In the mouth of a gripper's collar sits a plug that carries the sliding palm. Stations run rearward from the collar's face, angles from the top finger.

- Collar: 32 mm bore with a shoulder at 9.7. An M3 set screw comes in at 180°, station 6.5.
- Palm bush: 17.55 mm outside, from 0.8 to the rear. Three 2.5 × 12 mm pins at 48, 168 and 288°, station 5, must pass through it to stop the palm's rod.
- Fingers at 0, 120 and 240°: shanks up to 14.4 mm wide, swinging down to radius 9.6. The plug must come out forward past them for washing.
- Sensor: 3 mm probe at 70°, radius 13.3, its tip at station 4.5, coming from behind.

A closing slide can strike a rubber ring on the rear face and push forward with 90 N. It gets wet. Build 500 a year.

Everything here refers to one bore, so the plug is turned from 6061-T6, slotted and anodised. At 31.95 mm it slides into the collar and stops on the shoulder. The slide's 90 N pushes the other way, so the set screw bears in a drilled dimple, 3.2 mm wide.

Three slots, 14.8 mm wide and open to the front and rear, pass over the finger shanks, and that lets the plug come out forward with the fingers in place. Their floor at radius 9.4 clears a swinging finger by 0.2 mm. It also leaves only 0.65 mm of metal round the 17.5 mm bush bore; the three sectors between the slots carry the load.

Those sectors hold the cross pins, pressed into 2.48 mm holes. A 3.8 mm blind hole with a chamfered mouth takes the probe, which has to find its way in from behind. Small facets break the edges beside each finger.

The part in CadQuery (millimetres):

```python
"""Guide."""

import math
import cadquery as cq

FINGERS = (0, 120, 240)
LEAD_IN = 0.3
SLIP = 0.025
PIN_GRIP = 0.02  # holes for pressed pins are reamed so much under
COLLAR_BORE = 16
LOCK_ANGLE = 180
LOCK_Z = 6.5
DIMPLE_D = 3.2
DIMPLE_R = 14.5
DRILL_POINT = 0.3
GUIDE_Z, GUIDE_END, SLOT_W, SLOT_FLOOR, SLOT_CORNER, FACET, FACET_END = 1.2, 9.7, 14.8, 9.4, 1.6, 1.5, 10  # the slots pass over the shanks, so that the guide comes out forward
BUSH_R = 8.75
CROSS_ANGLE = 48
CROSS_Z = 5
CROSS_D = 2.5
SENSOR_R = 13.3
PROBE_ANGLE = 70
PROBE_Z = 4.5
PROBE_ROOM = 3.8


def polar(r, angle):
    return r * math.cos(math.radians(angle)), r * math.sin(math.radians(angle))


def turned(tool, angle):
    return tool.rotate((0, 0, 0), (0, 0, 1), angle)


GUIDE_R = COLLAR_BORE - SLIP
GUIDE_OUTSIDE = [
    (BUSH_R, GUIDE_Z),
    (GUIDE_R - 0.5, GUIDE_Z),
    (GUIDE_R, GUIDE_Z + 0.5),
    (GUIDE_R, GUIDE_END - LEAD_IN),
    (GUIDE_R - LEAD_IN, GUIDE_END),
    (BUSH_R + LEAD_IN, GUIDE_END),
    (BUSH_R, GUIDE_END - LEAD_IN),
]
CROSS_PINS, PROBE_FLOOR = [CROSS_ANGLE + a for a in FINGERS], PROBE_Z - 0.8

guide = cq.Workplane("XZ").polyline(GUIDE_OUTSIDE).close().revolve(360, (0, 0, 0), (0, 1, 0))

# slots for the fingers
slot = (
    cq.Workplane("XY")
    .center(SLOT_FLOOR + 5, 0)
    .rect(10, SLOT_W)
    .extrude(GUIDE_END + 1)
    .edges("|Z")
    .fillet(SLOT_CORNER)
)
for angle in FINGERS:
    guide = guide.cut(turned(slot, angle))

# facets beside each finger
for side in (1, -1):
    corner = (FACET_END, side * SLOT_W / 2, GUIDE_Z)
    facet_end = cq.Workplane(obj=cq.Solid.makeCone(FACET, 0, FACET, cq.Vector(*corner), cq.Vector(0, 0, 1)))
    facet = (
        cq.Workplane("YZ", origin=corner)
        .polyline([(-FACET, 0), (FACET, 0), (0, FACET)])
        .close()
        .extrude(8)
    )
    for angle in FINGERS:
        guide = guide.cut(turned(facet_end, angle)).cut(turned(facet, angle))

guide = (
    guide.copyWorkplane(cq.Workplane("XY", origin=(0, 0, GUIDE_END)))
    .pushPoints([polar(SENSOR_R, PROBE_ANGLE)])
    .cskHole(PROBE_ROOM, PROBE_ROOM + 2 * LEAD_IN, 90, depth=GUIDE_END - PROBE_FLOOR)
)

cross_hole = cq.Workplane("YZ", origin=(0, 0, CROSS_Z)).circle((CROSS_D - PIN_GRIP) / 2).extrude(20)
for angle in CROSS_PINS:
    guide = guide.cut(turned(cross_hole, angle))

dimple_rim = DIMPLE_R + DRILL_POINT * DIMPLE_D
dimple = (
    cq.Workplane("XZ", origin=(0, 0, LOCK_Z))
    .polyline([(DIMPLE_R, 0), (dimple_rim, DIMPLE_D / 2), (dimple_rim + 1, DIMPLE_D / 2), (dimple_rim + 1, 0)])
    .close()
    .revolve(360, (0, 0, 0), (1, 0, 0))
)
guide = guide.cut(turned(dimple, LOCK_ANGLE))

result = guide
```
